- Passes torque from a small rover's axle to a removable wheel.
- z = 0 is the outer face of the hub's ball bearing. Its inner ring is 6.6 mm across and turns; the outer ring and shield stand still.
- Axle: 5 mm, with a loose cross pin 2 x 10 mm at z = 1.7 that must not fall out once the wheel is on.
- Wheel: a hexagon pocket 12.3 mm across flats, from z = 1 to 5. The wheel's nut clamps the part between pocket floor and bearing.
- Torque: 0.6 N m at stall, both ways.
- It must come off by hand for bearing changes, after dust and grit.
- Needed: 48 a year.

The pocket asks for a 12 mm hexagon, and clamping between bearing and wheel makes it 5 mm long. Hexagon bar of 6061 already has the flats, so only turning, reaming and a slot remain.

The pin carries the torque outside the axle. With 0.1 mm of play on each side it turns by 0.1 / 5 = 0.02 rad before it touches the slot's flat walls, so it bears at its ends. Even spread along all 2.5 mm outside the axle, the load would make a Hertz peak of about 770 MPa. That is more than 6061-T6 takes elastically, so the ends bed in. The load then lies about 4.6 mm from the middle: 0.6 / 0.0092 = 65 N a side. Spread until the pressure falls to the yield strength of 275 MPa, it needs 65 / 275 = 0.24 mm². That is a tapering dent about 0.9 mm long, and at the pin's end 0.4 mm wide and 0.02 mm deep. It is little beside the slot's 0.2 mm of play, so aluminium serves and steel isn't worth its weight.

The slot is 2.2 mm wide and 2.8 mm deep, open toward the bearing. The part slides over the pin from outside. The slot runs right across, and the wheel's pocket closes its ends and keeps the pin in. Above the slot 2.2 mm of full hexagon remain.

A boss 6.6 mm across and 0.5 mm high presses on the inner ring alone and holds the hexagon off the shield. The bore is 5.02 mm, so it slips off by hand.

The part in CadQuery (millimetres):

```python
"""Wheel hex."""

import math

import cadquery as cq

HEX_AF, HEX_LENGTH = 12, 5
SMALL = (5, 10, 4)
PIN_SLOT = 2.2
HUB_BEARINGS = (5, 11)
HEX_Y = HUB_BEARINGS[1] + SMALL[2]
AXLE_PIN = HEX_Y + 1.7

SHAFT_BORE = 5.02
HEX_BOSS = 3.3

boss = cq.Workplane("XY").circle(HEX_BOSS).extrude(0.5)
bore = cq.Workplane("XY").circle(SHAFT_BORE / 2).extrude(HEX_LENGTH)
pin_slot = cq.Workplane("XY").box(
    PIN_SLOT, 14, AXLE_PIN - HEX_Y + 1.1, centered=(True, True, False)
)

drive = (
    cq.Workplane("XY", origin=(0, 0, 0.5))
    .polygon(6, HEX_AF / math.cos(math.pi / 6))
    .extrude(HEX_LENGTH - 0.5)
    .union(boss)
    .cut(bore)
    .cut(pin_slot)
)

result = drive
```
